Please design the cross member that keeps a 4 mm welding table top flat between its two side rails. Quantity: 9,000 a year.

Measure down from the plate's underside and out from mid-span. The rails' inner faces are 512 apart and 40 deep. Each has a 3 mm flange along its bottom, pointing inward and ending 17 from that face, and the bend's inside radius rises to 34 below the plate. The member is fixed to plate and rails.

Holes of 16 run in rows 25 to either side of its mid-plane, at ±25, ±75 and on to ±225 along it. Clamp hooks reach 25 from any hole's centre and 9 below the plate, and must swing freely. Its share of the table load is 490 N, spread over its length.

A flat strip is enough here: 490 N over 512 mm gives 31 N m. With 3 mm sheet 40 deep, and 30 left between the teeth, the modulus is 450 mm³ and the stress 70 MPa. That suits S235, and a flat part needs only one blanking stroke.

Nine teeth, 8 wide and 10 high, meet the plate at 0, ±50 and on to ±200, midway between holes. The rest of the top edge stays 10 down, below the hooks.

The ends butt on the rails at the full 512. Their lower corners are cut away, 20 long and 8 high, so they pass 3 clear of each flange's edge and 2 above the bend. Tooth roots are R4 and the outer corners R1.5, which spares the die. It is powder coated with the welded frame.

The model, in OpenSCAD:

```openscad
// Frame rib. Its lower edge lies on z = 0, 40 below the plate's underside, and x runs along it from mid-span.

$fn = 96;

PITCH = 50;
ROWS = 12;
STAND_W = 528;
LEG_T = 2;
STUB_T = 3;
// side rails, bent with the flange at the bottom; the rib is as deep and as thick, and its ends are coped over the flanges
FRAME_H = 40;
FRAME_W = 20;
FRAME_T = 3;
FRAME_COPE = 8;
TOE_ROOM = 10;  // between its teeth the rib stays so far under the plate, so that the clamp hooks swing freely
// the plate lies on the rib's teeth, which stand midway between the holes
TOOTH_W = 8;
TOOTH_ROOT = 4;
BLANK_R = 1.5;  // corners of stamped blanks
INSIDE_W = STAND_W - 2 * LEG_T;
FRAME_SHORT = INSIDE_W - 2 * (STUB_T + FRAME_T);
SHORT_FLANGE = FRAME_SHORT - 2 * FRAME_W;

function xy(corner) = [corner[0], corner[1]];
function unit(v) = v / norm(v);

// The arc in a right-angled corner, from the side u points along to the side v points along.
function corner_arc(p, u, v, r) =
    [for (i = [0 : $fn / 4]) let (a = i * 360 / $fn) p + r * (u * (1 - sin(a)) + v * (1 - cos(a)))];

// A right-angled polygon from [x, y, corner radius].
module rounded(corners) {
    n = len(corners);
    polygon([
        for (i = [0 : n - 1])
            let (
                p = xy(corners[i]),
                u = unit(xy(corners[(i + n - 1) % n]) - p),
                v = unit(xy(corners[(i + 1) % n]) - p)
            )
            each corner_arc(p, u, v, corners[i][2])
    ]);
}

// The rib's toothed upper edge, from left to right: [x, z, corner radius].
function teeth(count) =
    let (
        side = TOOTH_W / 2,
        root = FRAME_H - TOE_ROOM,
        tooth = [
            [-side, root, TOOTH_ROOT],
            [-side, FRAME_H, BLANK_R],
            [side, FRAME_H, BLANK_R],
            [side, root, TOOTH_ROOT]
        ]
    )
    [for (k = [0 : count - 1], c = tooth) [c[0] + (k - (count - 1) / 2) * PITCH, c[1], c[2]]];

COPED_END = [
    [FRAME_SHORT / 2, FRAME_H - TOE_ROOM, BLANK_R],
    [FRAME_SHORT / 2, FRAME_COPE, BLANK_R],
    [SHORT_FLANGE / 2, FRAME_COPE, BLANK_R],
    [SHORT_FLANGE / 2, 0, BLANK_R]
];
RIB_OUTLINE = [
    for (i = [len(COPED_END) - 1 : -1 : 0]) let (c = COPED_END[i]) [-c[0], c[1], c[2]],
    each teeth(ROWS - 3),
    each COPED_END
];

module rib() {
    rotate([90, 0, 0])
        linear_extrude(FRAME_T, center = true)
            rounded(RIB_OUTLINE);
}

rib();
```
